- Carries a press's tool: 9.8 kN upward, 200 travel plus 15 overtravel each way.
- Datum: lower face and axis, ram up; mm.
- Tool holder: spigot 39.97 x 30 from below; M8 cone screw from the front at 13.
- Bronze bush: bore 75, from 68 to 168; 0.04 play.
- Buffer: top at 188, 102 across; met after 215 down.
- Housing: bore 108; guide strip 15 x 1.5 runs in it.
- Ball nut: body 50 x 76, flange resting at 463; six M8 on 65, at 45, 90, 135, 225, 270 and 315 degrees.
- Screw: 32, its end reaching 350 below the flange at upper overtravel, with a 35.6 steady bush.
- Anti-turn roller: stud 21 long, the first 9 plain, 10 across, the last 12 threaded M10 x 1; at height 420, 0 degrees, seated 51 off axis.
- Grease coupler: comes in through 20 holes, so it is under 20 across; 7 above the flange seat, 0 degrees.
- Greased; 150 a year.

The ram must swallow the screw as it rises, so it is a hollow shaft with a head. 42CrMo4 is turned, gun-drilled, induction-hardened, ground and chromed to 74.96 mm, which gives the 0.04 mm play.

The bore is 36 mm, honed to 360 mm deep and drilled 10 mm further for the hone's run-out. The screw's end therefore stays 20 mm off the bottom. The nut's 50 mm seat is bored true to it.

The head starts at 403 mm, which is the buffer's top plus 215. At 107 mm across it clears the housing, and a 105 mm groove holds the guide strip. A flat on the head seats the roller, and a 3 mm relief in the top clears the grease coupler.

The weakest section is the grinding relief under the head, 72 mm outside and 50 mm inside: 9,800 / 2,108 = 4.6 MPa. Size therefore follows from the nut and the guides, not from strength.

A 40 mm socket, 32 mm deep, lets the holder seat on its shoulder.

The part in build123d (millimetres):

```python
"""Ram."""

import math
from build123d import *

UP = Rot(0, 0, 0)
RIGHT = Rot(90, 90, 0)
PITCH = {3: 0.5, 4: 0.7, 5: 0.8, 6: 1, 8: 1.25, 10: 1.5, 12: 1.75, 16: 2}
head_bottom = 1250
table_top = 830
stroke, overtravel, opening = 200, 15, 350
ram_d, ram_face = 75, table_top + opening
ram_chrome = 0.02
ram_ground = ram_d - 0.04 - 2 * ram_chrome  # f6 once it is plated
set_screw_up = 13
spigot_d = 40
socket_depth = 32
corner_r = 0.8  # in the inside corners of ram and holder
nose_flange = 16
nose_bottom = head_bottom - nose_flange
bush_l = 100
bush_seat = 14
nose_top = nose_bottom + bush_seat + bush_l
lower_buffer_h = 20
ram_head_d, ram_head_h, ram_flat, ram_flat_h = 107, 60, 51, 34
ring_groove_d = 105
ring_groove_w = 15
ring_groove_z = 38
coupler_relief = (20, 3)  # in the ram's top, under the nut's nipple
ram_head = nose_top + lower_buffer_h + overtravel + stroke
ram_top = ram_head + ram_head_h
ram_bore, ram_bore_depth = 36, 360  # the screw's end is still 20 off the floor when the nut meets the upper buffer
ram_drilled, ram_drilled_depth = 35.9, ram_bore_depth + 10  # gun-drilled, with a run-out for the hone
ram_relief = 3  # run-out of the grinding wheel
nut_d = 50
nut_body = 76
nut_circle = 65
nut_angles, nut_thread = (45, 90, 135, 225, 270, 315), 20


def outline(points, plane=Plane.XY):
    """A sketch through corners (u, v) or (u, v, radius)."""
    with BuildSketch(plane) as shape:
        with BuildLine():
            Polyline(*[p[:2] for p in points], close=True)
        make_face()
        for u, v, radius in (p for p in points if len(p) == 3):
            fillet(shape.vertices().sort_by_distance((u, v, 0))[0], radius)
    return shape.sketch


def turned(points, mode=Mode.ADD):
    """Revolves a (diameter, z) outline about z."""
    revolve(outline([(p[0] / 2, *p[1:]) for p in points], Plane.XZ), Axis.Z, mode=mode)


def disc(d, z0, z1, places=(UP,), mode=Mode.ADD):
    with Locations(*[p * Pos(0, 0, (z0 + z1) / 2) for p in places]):
        Cylinder(d / 2, z1 - z0, mode=mode)


def ring(bore, d, z0, z1, mode=Mode.ADD):
    turned([(bore, z0), (d, z0), (d, z1), (bore, z1)], mode)


def slab(w, h, z0, z1, r=0, places=(UP,), mode=Mode.ADD):
    with BuildSketch(*[Plane(p).offset(z0) for p in places]) as shape:
        RectangleRounded(w, h, r) if r else Rectangle(w, h)
    extrude(shape.sketch, z1 - z0, mode=mode)


def drill(places, d, depth):
    """Holes from each place, against its z."""
    disc(d, -depth, 0, places, Mode.SUBTRACT)


def core(d, pitch=None):
    """The tap drill of a thread."""
    return round(d - (pitch or PITCH[d]) + 0.01, 1)


def tap(places, d, depth):
    """Blind threads, with the core hole three pitches deeper."""
    drill(places, d, depth)
    drill(places, core(d), depth + 3 * PITCH[d])


def pocket(places, w, h, depth, r=0):
    slab(w, h, -depth, 0, r, places, Mode.SUBTRACT)


def spots(place, points):
    return [place * Pos(*p) for p in points]


def circle(d, angles):
    return [(d / 2 * math.cos(math.radians(a)), d / 2 * math.sin(math.radians(a))) for a in angles]


def radial(angle, radius, z):
    """A place that looks outward from the z axis."""
    return Rot(0, 0, angle) * Pos(radius, 0, z) * RIGHT


nut_holes = circle(nut_circle, nut_angles)
roller_seat = radial(0, ram_flat, ram_head + ram_flat_h / 2 - ram_face)

head, top = ram_head - ram_face, ram_top - ram_face
seat = top - nut_body - 4
with BuildPart() as part:
    turned([(spigot_d + 2, 0), (ram_ground - 2, 0), (ram_ground, 2), (ram_ground, head), (ram_head_d - 2, head), (ram_head_d, head + 1),
            (ram_head_d, top - 1), (ram_head_d - 2, top), (nut_d + 2, top), (nut_d, top - 1), (nut_d, seat, corner_r), (ram_bore + 4, seat), (ram_bore, seat - 4),
            (ram_bore, top - ram_bore_depth), (0, top - ram_bore_depth), (0, socket_depth), (spigot_d, socket_depth, corner_r), (spigot_d, 1)])
    ring(ring_groove_d, ram_head_d, head + ring_groove_z, head + ring_groove_z + ring_groove_w, Mode.SUBTRACT)
    drill([Pos(0, 0, top)], ram_drilled, ram_drilled_depth)
    with Locations((0, 0, head - ram_relief / 2)):
        Torus(ram_d / 2, ram_relief / 2, mode=Mode.SUBTRACT)
    drill([radial(-90, ram_d / 2, set_screw_up)], 8, ram_d / 2 - 15)
    tap(spots(Pos(0, 0, top), nut_holes), 8, nut_thread)  # nut housing 32
    pocket([Pos(ram_head_d / 4, 0, top)], ram_head_d / 2 + 1, *coupler_relief)
    slab(ram_head_d, ram_flat_h, 0, ram_head_d / 2 - ram_flat, places=[roller_seat], mode=Mode.SUBTRACT)
    drill([roller_seat], 10, ram_flat - 20)  # reamed 10 for the first 9, then M10 x 1

result = part.part
```
